- Carries the drive for a robot's wrist-turning axis from a belt pulley, through the forearm, to a reducer.
- Datum: rear face of its ball bearing; distances forward.
- Pulley: bore 59.94 mm, from −25 to −5 mm, with an 8 mm key. Another pulley turns behind −30 mm.
- Ball bearing: bore 60 mm, from 0 to 18 mm.
- A second, independent tube turns inside: 46 mm thick, carried at 22 to 42 mm by a needle bearing of 52 mm outside.
- The reducer's input is a 49.97 mm spigot from 695 to 728 mm, with an 8 mm key at 706 to 726 mm. At 728 mm it steps up to 57.94 mm. It arrives last and out of sight.
- The forearm's walls leave an 86 mm passage, which screw bosses at 74 and 226 mm narrow to 77 mm. At 150 mm a turning shaft, 45 mm thick, crosses it, with its axis 55 mm above the tube's.
- Torque 25 N m at peak, speed 2,360 rpm.
- 1,500 a year.

The tube has to go round a 46 mm shaft and through a 60 mm bearing, and that settles its size more than the 25 N m does. I use precision tube in S355 and turn only the ends.

The outside is 63 mm, which passes the crossing shaft with 1 mm to spare. The bore is 49 mm, which leaves 1.5 mm round the inner tube. The rear is turned to 60.015 mm for pulley and bearing. The step to 63 mm is too low to be the bearing's shoulder by itself: it is 1.5 mm high, where the bearing's corner may take up 2 mm and its tables ask for a 66 mm shoulder. So the step stands at 21 mm, 3 mm ahead of the bearing, and a loose collar fills the room between them. The collar is a separate piece of S355, 66 mm outside, 60.1 mm inside and 3 mm thick, and goes on before the bearing. Inside the rear end, a 52 mm bore takes the needle bearing, behind a slightly wider entry. The pulley is shrunk on over a key. The keyway leaves only 0.9 mm of wall, so the fit must carry the torque.

The front bore is 50 mm for the reducer's spigot. An open 8 mm slot takes its key, and the mouth flares by 2.5 mm on each side so that the key finds its way unseen. The tube ends at 727 mm, 1 mm short of the step of the reducer's input. The ball bearing already holds the tube lengthwise, so if it reached the step at 728 mm, the least error in length would press the two together.

Over a span of 0.7 m the first whirling speed is about 20,000 rpm, far above 2,360, so no middle bearing is needed.

The part in CadQuery (millimetres):

```python
"""The drive tube along z, which points forward. The brief's datum, the rear face of the ball bearing, lies at z = -150."""

import cadquery as cq

BEARING_FIT = 0.015
MOTOR_COLLAR = 20
KEY_SUNK = 3
PULLEY_HUB = 25
ARM_REAR = -220
BULKHEAD = -150
SLOT_FLARE = (2.5, 5)  # wider on each side, and long

BELT_X = ARM_REAR + MOTOR_COLLAR + PULLEY_HUB
NEEDLE_X = BULKHEAD + 22
STEP_X = BULKHEAD + 18 + 3  # a loose 66 mm collar, 3 thick, stands between the bearing and the step
TUBE_END = 577  # 1 short of the step of the reducer's input
EDGE = 1

seat_r = (60 + BEARING_FIT) / 2
outside = [
    (seat_r - EDGE, BELT_X),
    (seat_r, BELT_X + EDGE),
    (seat_r, STEP_X),
    (63 / 2, STEP_X),
    (63 / 2, TUBE_END - EDGE),
    (63 / 2 - EDGE, TUBE_END),
]
inside = [
    (52.2 / 2 + EDGE, BELT_X),
    (52.2 / 2, BELT_X + EDGE),
    (52.2 / 2, NEEDLE_X - 2),
    (52 / 2, NEEDLE_X),
    (52 / 2, NEEDLE_X + 20),
    (49 / 2, NEEDLE_X + 20),
    (49 / 2, 543),
    (50 / 2, 543),
    (50 / 2, TUBE_END - EDGE),
    (50 / 2 + EDGE, TUBE_END),
]
tube = (
    cq.Workplane("XZ")
    .polyline(outside + inside[::-1])
    .close()
    .revolve(360, (0, 0, 0), (0, 1, 0))
)


def key_plane(x, z):
    return cq.Plane(origin=(x, 0, z), xDir=(0, 0, 1), normal=(1, 0, 0))


key_seat = (
    cq.Workplane(key_plane(60 / 2 - KEY_SUNK, BELT_X + 10))
    .slot2D(16, 8)
    .extrude(10)
)

# open slot through the wall: z of the round end's centre, z of the mouth, width
end, mouth, width = 558, TUBE_END, 8
slot = (
    cq.Workplane(key_plane(0, (end + mouth) / 2))
    .slot2D(mouth - end + width, width)
    .extrude(40)
)
wider, long = SLOT_FLARE
flare = (
    cq.Workplane(key_plane(0, mouth))
    .polyline([
        (-long, width / 2),
        (-long, -width / 2),
        (0, -width / 2 - wider),
        (0, width / 2 + wider),
    ])
    .close()
    .extrude(40)
)

result = tube.cut(key_seat).cut(slot).cut(flare)
```
